The output shaft of a torch oscillator swings a welding torch to and fro. Datum: the worm wheel's middle plane; distances in mm along the axis, positive toward the torch.
- Wheel: 12 mm bore, hub reaching to −15, with a 3 mm cross pin at −10. The housing's wall is at −15.5.
- Two 6901 bearings (12 bore, inner ring 15.8 across) from 6 to 12 and from 25 to 31. They are preloaded against each other, and the outer one must be backed from the torch's side.
- Torch arm: a split eye, 12 mm bore and 12 thick, from 32.5 to 44.5. It is turned by hand when slackened, and must not then fall off.
- Torque up to 4.4 N m. The torch hangs 25 N at 65.5.
- Heat and dust outside the housing. 300 a year.

Everything on this shaft has a 12 mm bore, so I turn it at 11.98 mm from end to end, with one collar. C45 is ample: 4.4 N m twists the shaft to about 17 MPa at its pin hole, and the 25 N torch, 37 mm beyond the outer bearing, adds under 1 N m of bending.

The collar fills the 1.5 mm between the outer bearing and the arm. It backs the bearing and gives the arm a face to sit against. At 15.5 mm across it stays on the inner ring.

The end stands 0.2 mm proud of the arm and has an M5 thread. A washer screwed there tightens on the shaft and not on the arm, so a slackened arm turns freely but can't come off. A 3 mm cross hole takes the wheel's pin. The inner end stops at −14.5, 1 mm from the housing.

CAD program (build123d, mm):

```python
"""Spindle. z runs along its axis toward the torch; the worm wheel's middle plane lies at z = 25.5."""

from build123d import *

PITCH = {3: 0.5, 4: 0.7, 5: 0.8, 6: 1, 8: 1.25, 10: 1.5, 12: 1.75}
LEAD_IN = 0.5
SLIP = 0.02
AXLE_D = 12
MODULE = 1
TEETH = 30
WORM_D = 16
CENTRES = (WORM_D + TEETH * MODULE) / 2
WORM_HUB_Z = 15
WORM_PIN_Z = 10
PIN_D = 3
OSC_Y1 = 51
OSC_WORM = (-CENTRES, OSC_Y1 / 2)
HUB_ROOM_Y = OSC_WORM[1] - WORM_HUB_Z - 0.5
SPINDLE_COLLAR_D = 15.5
SPINDLE_COLLAR_T = 1.5
FLAG_Y = OSC_WORM[1] - WORM_PIN_Z
TORCH_ARM_Y = 58
TORCH_ARM_T = 12
EYE_D = 12
EYE_FLOAT = 0.2
SPINDLE_END = TORCH_ARM_Y + TORCH_ARM_T + EYE_FLOAT
SPINDLE_TAP = 10.5
ECCENTRIC_Y1 = TORCH_ARM_Y - SPINDLE_COLLAR_T
WAYS = {"+X": (1, 0, 0), "-X": (-1, 0, 0), "+Y": (0, 1, 0), "-Y": (0, -1, 0), "+Z": (0, 0, 1), "-Z": (0, 0, -1)}
DOWN = (Align.CENTER, Align.CENTER, Align.MAX)


def face(way, level, points=((0, 0),), datum=Location()):
    """Places on the face that looks along `way`; each point gives the two other coordinates, in order."""
    axis = "XYZ".index(way[1])
    return [datum * Plane((*p[:axis], level, *p[axis:]), x_dir=(1, 0, 0) if axis == 2 else (0, 0, 1), z_dir=WAYS[way]).location for p in points]


def turned(*profile, mode=Mode.ADD):
    """Revolves corners (diameter, z) about Z; a third number chamfers that corner."""
    with BuildSketch(Plane.XZ) as section:
        Polygon(*[(c[0] / 2, c[1]) for c in profile], align=None)
        for corner in profile:
            if len(corner) == 3:
                chamfer(section.vertices().sort_by_distance((corner[0] / 2, corner[1], 0))[0], corner[2])
    revolve(section.sketch, Axis.Z, mode=mode)


def drilled(places, d, depth, lead=0):
    with Locations(*places):
        Cylinder(d / 2, depth, align=DOWN, mode=Mode.SUBTRACT)
        if lead:
            Cone(d / 2, d / 2 + lead, lead, align=DOWN, mode=Mode.SUBTRACT)


def tapped(places, d, depth):
    """A blind thread, with two pitches of the core hole under it."""
    drilled(places, d, depth)
    drilled(places, round(d - PITCH[d], 1), depth + 2 * PITCH[d])


SPINDLE_START = HUB_ROOM_Y + 1

d, nose = AXLE_D - SLIP, EYE_D - SLIP
with BuildPart() as spindle:
    turned((0, SPINDLE_START), (d, SPINDLE_START, LEAD_IN), (d, ECCENTRIC_Y1), (SPINDLE_COLLAR_D, ECCENTRIC_Y1), (SPINDLE_COLLAR_D, TORCH_ARM_Y),
           (nose, TORCH_ARM_Y), (nose, SPINDLE_END, LEAD_IN), (0, SPINDLE_END))
    tapped(face("+Z", SPINDLE_END), 5, SPINDLE_TAP)
    drilled(face("+X", AXLE_D / 2, [(0, FLAG_Y)]), PIN_D, AXLE_D)

result = spindle.part
```
